- Carries one serving tray's load, 98 N, between a front and a rear bracket on a tall robot that tips easily. Low weight matters.
- Datum: tray centre, y rearward, z 0 at the brackets' top face, mm.
- Brackets: 140 wide, from y ±164 outward, M5 threads at (±58, ±176).
- The plastic tray top covers it: 430 × 400 outside, corner radii 104 in front and 80 behind, 2.5 mm walls. Its ribs stand at z 3, and its screw bosses for 2.9 mm screws are at (±160, ±135).
- Light strips are taped on top near both side edges.
- A contact block, 10 wide, rises from the rear bracket between y 170 and 204; the tray is lowered over it.
- Food splashes and cleaning.
- 6,000 a year.

Sag decides the material. Taken as a full-width beam across the 328 mm between brackets, 3 mm of aluminium bends 1.1 mm under 98 N in the middle. ABS of that thickness would bend some thirty times as much. Steel of equal stiffness would need 2.1 mm and weigh 2.6 kg against 1.3 kg, which four times over is 5 kg more at the height where it hurts.

So it is a flat 6061-T6 sheet, laser cut and powder coated, with no folds. The outline stays 3 mm inside the tray's, which leaves at least 0.3 mm to its walls and hides the edge. Holes are 5.5 mm for the bracket screws and 3.4 mm for the tray's. A slot 14 mm wide, open at the rear and reaching in to y 167, passes the contact block with 2 mm on each side. The brackets are narrower than the sheet: if only their 140 mm carried, the sag would be 3.3 mm. The sag and a load at the side edge are still to be tested.

The part in CadQuery (millimetres):

```python
"""Tray carrier."""

import cadquery as cq

SIDES = (1, -1)
FRONT, REAR = -1, 1
M3_CLEAR = 3.4
M5_CLEAR = 5.5
TRAY_W = 430
TRAY_L = 400
TRAY_WALL = 2.5
TRAY_R = {FRONT: 104, REAR: 80}
CARRIER_T = 3
TRAY_SCREWS = [(s * 58, k * 176) for s in SIDES for k in SIDES]
RIB_X, RIB_Y = (-160, -105, -50, 50, 105, 160), (-135, -67, 0, 67, 135)
CARRIER_SCREWS = [(s * RIB_X[-1], k * RIB_Y[-1]) for s in SIDES for k in SIDES]
PAD_Y = 177
PAD_L = 14

inset = TRAY_WALL + 0.5

notch = (
    cq.Workplane("XY", origin=(0, TRAY_L / 2, 0))
    .rect(14, TRAY_L - 2 * PAD_Y + PAD_L + 6)
    .extrude(CARRIER_T)
    .edges("|Z")
    .fillet(2)
)

result = (
    cq.Workplane("XY")
    .box(TRAY_W - 2 * inset, TRAY_L - 2 * inset, CARRIER_T, centered=(True, True, False))
    .edges("|Z and <Y")
    .fillet(TRAY_R[FRONT] - inset)
    .edges("|Z and >Y")
    .fillet(TRAY_R[REAR] - inset)
    .faces(">Z")
    .workplane(origin=(0, 0, 0))
    .pushPoints(TRAY_SCREWS)
    .hole(M5_CLEAR)
    .faces(">Z")
    .workplane(origin=(0, 0, 0))
    .pushPoints(CARRIER_SCREWS)
    .hole(M3_CLEAR)
    .cut(notch)  # lowers over the lights' spring pins
)
```
